Each rounded corner of a charging dock has a status light. We need the body that holds its lens and its LED strip behind the skin, 400 a year.

Take the skin's outer face at the light's middle as zero, and measure inward. The skin is 3 mm ABS, rounded to about 106 mm radius, with an opening of 16.5 x 118 mm. The lens is 15.9 x 117.4 mm and 4 mm thick, and its face lies at zero. The LED strip is a board of 16 x 132 mm with its lit face at 14 mm. It has two holes for 2.2 mm thread-forming screws, 61 mm above and below the middle.

The light should look even and not leak sideways into the dock. There is no load beyond the parts' own weight. The air inside is filtered but may be damp.

The body must fit a curved, leaning corner on one side and a flat board on the other. Sintered PA12 gives the curved face directly, with 0.15 mm left for adhesive. It is white, so the inside reflects light onto the lens.

A shaft of 13.5 x 115 mm runs from board to lens and leads the light. It is 1.5 mm smaller all round than the recess for the lens, which leaves a ledge that holds the lens at its depth.

The front spreads into a flange 32.5 x 138 mm for the bond to the skin. Behind it, from 7 mm inward, the sides are cut back to 20.5 mm, since only the strip needs support there. That leaves walls of 3.5 mm beside the shaft, and white PA12 still glows at that thickness: bare, they would leak light into the dock. The body's outside is therefore painted an opaque black before anything is fitted. Four places are masked: the face bonded to the skin and the lens's recess, so that the adhesive grips bare PA12, the seat of the strip, which the board covers, and the shaft, which has to stay white. The two screws go into 1.7 mm pilots, 6.5 mm deep, in the solid ends beyond the shaft.

The model, in CadQuery:

```python
"""Light housing. Bonded into the shell's corner: it backs the lens and carries the LED strip. Its outside is painted opaque black, its shaft stays white."""

import math
import cadquery as cq

PILOT = 1.7
WALL = 3  # thickness of the skin, which is called the shell below
CREASE_Z, CREASE_HALF, CREASE_CORNER, SHELL_LEAN, CORNER_TAPER, SHELL_Z = 64, 302.5, 124, 13.3, 0.13, 295
LIGHT_Z, LIGHT, LENS_T = 203.5, (16.5, 118), 4
STRIP_SCREW_Y = 61
STRIP_DEPTH = 14


def turned(angle):
    return cq.Location((0, 0, 0), (0, 0, 1), angle)


SHELL_SLOPE = math.tan(math.radians(SHELL_LEAN))
CORNER_LEAN = math.degrees(math.atan(math.sqrt(2) * SHELL_SLOPE - (math.sqrt(2) - 1) * CORNER_TAPER))


def shell_size(z):
    """Half width and corner radius of the shell's outside."""
    return CREASE_HALF - (z - CREASE_Z) * SHELL_SLOPE, CREASE_CORNER - (z - CREASE_Z) * CORNER_TAPER


def corner_reach(half, corner):
    return half * math.sqrt(2) - corner * (math.sqrt(2) - 1)


CORNER_LIGHT = cq.Location((0, -corner_reach(*shell_size(LIGHT_Z)), LIGHT_Z), (1, 0, 0), 90 - CORNER_LEAN)  # on the skin's outer face at the light's middle, with the corner turned to the front: y runs up the corner, z points out, so depths inward are negative


def rounded_squares(rows, ruled):
    """A loft through rows of height, half width and corner radius."""
    sketches = [
        cq.Sketch().rect(2 * half, 2 * half).vertices().fillet(corner).moved(cq.Location((0, 0, z)))
        for z, half, corner in rows
    ]
    return cq.Workplane("XY").placeSketch(*sketches).loft(ruled=ruled)


def shell_body(inset=0.0):
    step = inset / math.cos(math.radians(SHELL_LEAN))
    return rounded_squares([(z, *[v - step for v in shell_size(z)]) for z in (CREASE_Z, SHELL_Z - inset)], True)


def rounded(width, length, corner, low, height):
    return (
        cq.Workplane("XY", origin=(0, 0, low))
        .rect(width, length)
        .extrude(height)
        .edges("|Z")
        .fillet(corner)
    )


def light_opening(depth, play=0.0):
    return rounded(LIGHT[0] - 2 * play, LIGHT[1] - 2 * play, 5 - play, -depth, depth)


HOUSING_GAP = 0.15  # for the adhesive

shell_inside = shell_body(WALL + HOUSING_GAP).val().moved((turned(45) * CORNER_LIGHT).inverse)

side_steps = (
    cq.Workplane("XY", origin=(0, 0, -STRIP_DEPTH))
    .pushPoints([(side * (LIGHT[0] / 2 + 6), 0) for side in (1, -1)])
    .rect(8, 200)
    .extrude(STRIP_DEPTH - 7)
)
strip_pilots = (
    cq.Workplane("XY", origin=(0, 0, -STRIP_DEPTH))
    .pushPoints([(0, STRIP_SCREW_Y), (0, -STRIP_SCREW_Y)])
    .circle(PILOT / 2)
    .extrude(6.5)
)

housing = (
    rounded(LIGHT[0] + 16, LIGHT[1] + 20, 6, -STRIP_DEPTH, STRIP_DEPTH)
    .intersect(cq.Workplane(obj=shell_inside))
    .cut(light_opening(LENS_T))
    .cut(light_opening(STRIP_DEPTH, 1.5))
    .cut(side_steps)
    .cut(strip_pilots)
)

result = housing
```
